In the base of a robot arm, ten cables and tubes leave their plugs, pass one clamp and go on into a loop that rolls as the robot turns 170 degrees each way. We need the piece that grips them in that clamp, 400 a year.

Heights are from the clamp's flat metal seat, widths from its middle.

- The bundle is 32 wide and 17 thick, centred, and lies from 7 to 24 above the seat. Its lines are 2.5 to 10 across.
- Two spacers, 8 in diameter and 30 high, stand 58 apart between centres. A steel bar 10 wide lies on them and closes the clamp. The piece is glued to the bar.
- The loop's pull reverses with every swing and must not reach the plugs. Its size hasn't been measured.
- The lines are already in place, with plugs on their ends, when the piece goes on.
- It must not cut or chafe the sheaths. Expect oil mist and some grease.

The piece has to squeeze a mixed bundle without hurting it, so it is soft: nitrile rubber, which stands oil and grease. It has one outline all the way through, so a water jet cuts it from 10 mm sheet, the width of the bar. A steel-rule die would bow the walls of rubber this thick and jam in the 2 mm slit, and a mould would only add tooling.

It fills the 50 mm between the spacers, which keep it from shifting sideways. The glue on the bar keeps it from creeping along the lines with the loop's pull. It is 30.4 high in a clamp that closes to 30, so the bar always presses on it. The opening is 31.2 × 16.2, 0.8 less than the bundle each way, with 6 mm corners. That leaves 9.4 mm of rubber at the sides and about 7 above and below.

Because the plugs are already on, a closed ring could not be threaded over the lines. A 2 mm slit runs from the opening to the seat side; the rubber is bent open there, and once it is in place the spacers keep it from spreading. Thin lines in the middle are held only by their neighbours, so their grip wants a pull test.

The part in build123d (millimetres):

```python
"""Base pad."""

import math
from functools import cache
from build123d import *

CUT = Mode.SUBTRACT


def rounded_box(u0, u1, v0, v1, radius):
    """An outline is a list of (u, v, radius), anticlockwise, with a band laid round; a negative radius is a hollow."""
    return [(u1 - radius, v0 + radius, radius), (u1 - radius, v1 - radius, radius), (u0 + radius, v1 - radius, radius), (u0 + radius, v0 + radius, radius)]


CLAMP_SPAN, CLAMP_BAR, CLAMP_SPACER, PAD_GRIP = 58, (68, 10, 2), (4.5, 8), 0.8  # harness clamps: a bar on two spacers squeezes a rubber pad on to the lines
BASE_CLAMP_RISE = 30
BASE_PAD_FLOOR = 7
BUNDLE_WIDE, BUNDLE_THICK = 32, 17


def band(circles, inset=0):
    """The face inside an outline."""
    circles = [(Vector(u, v), r - inset) for u, v, r in circles]
    if len(circles) == 1:
        return Face(Wire.make_circle(circles[0][1], Plane(circles[0][0])))
    runs = []
    for (a, ra), (b, rb) in zip(circles, circles[1:] + circles[:1]):
        turn = math.atan2(b.Y - a.Y, b.X - a.X) - math.acos((ra - rb) / (b - a).length)
        out = Vector(math.cos(turn), math.sin(turn))
        runs.append((a + out * ra, b + out * rb))
    edges = []
    for (start, end), (following, _) in zip(runs, runs[1:] + runs[:1]):
        edges += [Edge.make_line(start, end), Edge.make_tangent_arc(end, end - start, following)]
    return Face(Wire(edges))


def clamp_pad(rise, openings):
    """It stands on y = 0, and is cut 0.4 higher than the bar leaves room for; an opening is (middle, width, bottom, top)."""
    half = (CLAMP_SPAN - CLAMP_SPACER[1]) / 2
    with BuildPart() as pad:
        with BuildSketch():
            add(band(rounded_box(-half, half, 0, rise + 0.4, 1)))
            for middle, wide, low, high in openings:
                add(band(rounded_box(middle - wide / 2, middle + wide / 2, low, high, min(0.45 * wide, 6))), mode=CUT)
        extrude(amount=CLAMP_BAR[1])
    return pad.part


@cache
def make_base_pad():
    """It wraps the whole bundle, and is opened at the slit."""
    return clamp_pad(BASE_CLAMP_RISE, [(0, BUNDLE_WIDE - PAD_GRIP, BASE_PAD_FLOOR + PAD_GRIP / 2, BASE_PAD_FLOOR + BUNDLE_THICK - PAD_GRIP / 2), (0, 2, -10, BASE_CLAMP_RISE / 2)])


result = make_base_pad()
```
